The blower that empties a robot vacuum into its dock blows out through a field of holes in each side wall. Behind each field goes one of these parts, to quieten the air and hold back stray dust.

- The field is 82 mm long and 50 mm high, with staggered holes of 2.8 to 4.3 mm in a flat wall of flame-retardant ABS (V0).
- From the field's centre, screw posts stand 50 mm ahead and 48 mm behind; the dock's base begins 35 mm below.
- On one side a power supply leaves 13 mm of depth behind the wall.
- The blower draws 650 W for about 15 s at a time, and its warm air must get out freely.
- The part should go in by hand before the base is closed, need no screws and look dark through the holes.
- Two per dock, 200,000 a year.

Air has to pass through the whole field, so the part is a plain pad of black open-cell foam, die cut from sheet. The foam must be a flame-retardant grade, UL 94 HF-1: it lies in the motor's exhaust and close to a mains power supply, and untreated polyurethane foam burns fast. A moulded cover with chambers would quieten more, but it needs a tool and fixings.

The pad is 90 × 58 mm. That is 4 mm more than the field on every side, a border wide enough to glue to the wall while the holes stay free of adhesive. It also keeps air from slipping round the edge. The pad clears the posts by 3 mm or more.

At 8 mm thick it leaves about 5 mm to the power supply, so air can still reach its back. The corners are rounded to 3 mm. Both sides of the dock take the same pad, either way round, so it can't be fitted wrongly. How much it quietens the blower, and what it costs in airflow, is to be tested.

CAD program (OpenSCAD, mm):

```openscad
// Exhaust foam.

$fn = 96;

size = [90, 58];
height = 8;
corner_r = 3;

module rounded_rect(size, r) {
    offset(r = r)
        square([size.x - 2 * r, size.y - 2 * r], center = true);
}

linear_extrude(height = height)
    rounded_rect(size, corner_r);
```
